This part clamps a robotic mower's shell to a mount, and is also the electrode that feels rain. It sits in a round well in the deck.

Measured from the well's floor and centre:
- The floor is 3 mm ASA with a 6.6 mm hole, flat to a radius of about 22 mm. The deck lies about 14 mm higher.
- Below the floor stands a brass post, 17 mm across flats, tapped M6. The sensor's lead is clamped to it, so the path from electrode to post must conduct.
- Two drain holes, 5 mm across, lie 20.5 mm from the centre. At least half of each must stay open.
- In a bump the mount pulls sideways with about 56 N.
- Always wet, often with fertiliser and clippings.
- Two per mower, 3,000 mowers a year.

An electrode that lies in rainwater has to stay bare and clean, so it is stainless steel 316. Grade 303 turns better but would miss that need: its sulphides start pits where chlorides from fertiliser stay wet, above all in the crevice under the washer. Grade 316 has very little sulphur, and its molybdenum helps it to resist chlorides. It turns more slowly, but a round part with a countersink still comes off a bar lathe complete. The screw's head lies in the same water, so whoever specifies the screw is asked for A4, the matching grade.

A large face serves both jobs: it gives the sensor area and spreads the screw's clamp over the plastic. The drains set the limit. Each reaches from 18 to 23 mm off the centre, so a washer of 20 mm radius leaves more than half of each open.

It is 6 mm thick at the middle, for an M6 countersunk screw. The countersink takes 3.4 mm of that, and 2.6 mm of straight hole remains under the head, which finishes flush. From there the top falls away to 2 mm at the rim, so water runs off toward the drains and does not stand on the electrode after the rain. The current passes through the screw into the post.

The part in build123d (millimetres):

```python
"""Well washer, turned from stainless steel 316 and left bare."""

from build123d import *

MOUNT_HOLE = 6.6
WELL_WASHER_D, WELL_WASHER_H, WELL_SINK = 40, 6, 13.44  # ISO 10642


def outline(corners):
    """A face through (u, v) or (u, v, radius) corners."""
    with BuildSketch() as sketch:
        with BuildLine():
            Polyline([c[:2] for c in corners], close=True)
        make_face()
        for u, v, *radius in corners:
            if radius and radius[0]:
                fillet(sketch.vertices().sort_by_distance((u, v, 0))[0], radius[0])
    return sketch.sketch


def turned(corners):
    """A solid about z, from (r, z) or (r, z, radius) corners."""
    with BuildPart() as part:
        with BuildSketch(Plane.XZ):
            add(outline(corners))
        revolve(axis=Axis.Z)
    return part.part


WELL_WASHER = [(7.5, WELL_WASHER_H), (14, WELL_WASHER_H - 1), (WELL_WASHER_D / 2 - 1, 3), (WELL_WASHER_D / 2, 2), (WELL_WASHER_D / 2, 0)]

with BuildPart() as washer:
    add(turned([(0, WELL_WASHER_H), *WELL_WASHER, (0, 0)]))
    with Locations((0, 0, WELL_WASHER_H)):
        CounterSinkHole(MOUNT_HOLE / 2, WELL_SINK / 2, counter_sink_angle=90)

result = washer.part
```
